Real loaders have a tread in front of the cab door, and ours should too. It sits on the round bar, 9 mm thick, that joins the two lift arms, and it rises with them.

Take the bar's axis as origin, x forward, z up, y from the middle. The tread's top should be at z = 15.5. Two toothed rails, 0.9 mm thick, hang under its long edges at x = -1.5 and 4.0, reaching down to z = 12.5; their teeth have to show above the tread in three groups, each 7 mm long, at y = -9, 0 and 9.

Behind, a fixed apron ends at x = -3.1. In front, the bucket's latch lever swings in at y = 0 when the bucket is rolled back: its round end, 4 mm across, gets to x = 4.9, z = 7.4.

It takes a finger's push, about 5 N. 300 a year.

The latch lever needs the space between bar and tread, so the step becomes a small bridge: a tread on two legs, 31 mm apart outside. The lever's end passes between the legs, 3 mm below the rails.

It is cut by laser from one strip of 0.91 mm DC01 and bent twice. The strip is 6.5 mm wide, from x = -2 to 4.5, so it stays 1.1 mm clear of the apron.

The legs' lower ends are cut to the bar's 4.5 mm radius. They sit on it like a saddle, which sets the step's height and gives the weld a close joint. The step can still slide along the round bar and turn about it: a jig must hold it in the middle for welding, and the tread is set level before the bar's end screws are tightened.

Three notches in each long edge, 7.2 mm long, let the rails' teeth through. Seven square holes of 2 mm at 3.6 mm pitch make the tread look like a grating. They weaken it, but the rails welded underneath stiffen it again, and a finger is all it carries.

CAD program (FreeCAD, mm):

```python
"""Step. A tread whose two legs saddle the cross bar.
The origin is the loader's, not the bar's: the bar's axis lies at x = 77.5, z = 30.5."""

import FreeCAD as App
import Part
from FreeCAD import Vector

THIN = 0.91
CROSS_BAR = (77.5, 30.5)
SLIP = 0.2
BAR = 9
STEP_X, STEP_Z, STEP_HALF, STEP_SADDLE = (75.5, 82), 46, 15.5, 2.5  # it stands on the cross bar
STEP_HOLES = 7
STEP_HOLE = 2
STEP_PITCH = 3.6
CRESTS = (-9, 0, 9)
CREST_TEETH = 5
CREST_PITCH = 1.4


def block(half, top, r):
    """A block from the foot to the top, its two long top edges rounded."""
    box = Part.makeBox(STEP_X[1] - STEP_X[0], 2 * half, top - foot, Vector(STEP_X[0], -half, foot))
    edges = [
        e for e in box.Edges
        if abs(e.CenterOfMass.z - top) < 1e-6 and abs(abs(e.CenterOfMass.y) - half) < 1e-6
    ]
    return box.makeFillet(r, edges)


def tabs(size, *at):
    """Cutters through the tread, centred on the given points."""
    return [
        Part.makeBox(size[0], size[1], 3 * THIN, Vector(x - size[0] / 2, y - size[1] / 2, STEP_Z - 2 * THIN))
        for x, y in at
    ]


CREST_L = CREST_TEETH * CREST_PITCH
STEP_RAILS = (STEP_X[0] + THIN / 2, STEP_X[1] - THIN / 2)

foot = CROSS_BAR[1] + STEP_SADDLE

# The inner radius is one thickness
step = block(STEP_HALF, STEP_Z, 2 * THIN).cut(block(STEP_HALF - THIN, STEP_Z - THIN, THIN))

bar = Part.makeCylinder(BAR / 2, 2 * STEP_HALF, Vector(CROSS_BAR[0], STEP_HALF, CROSS_BAR[1]), Vector(0, -1, 0))
step = step.cut(bar)

holes = tabs(
    (STEP_HOLE, STEP_HOLE),
    *[(sum(STEP_X) / 2, (k - (STEP_HOLES - 1) / 2) * STEP_PITCH) for k in range(STEP_HOLES)]
)
slots = tabs((THIN + SLIP, CREST_L + SLIP), *[(x, y) for x in STEP_RAILS for y in CRESTS])
step = step.cut(holes + slots)

result = step.removeSplitter()
Part.show(result)
```
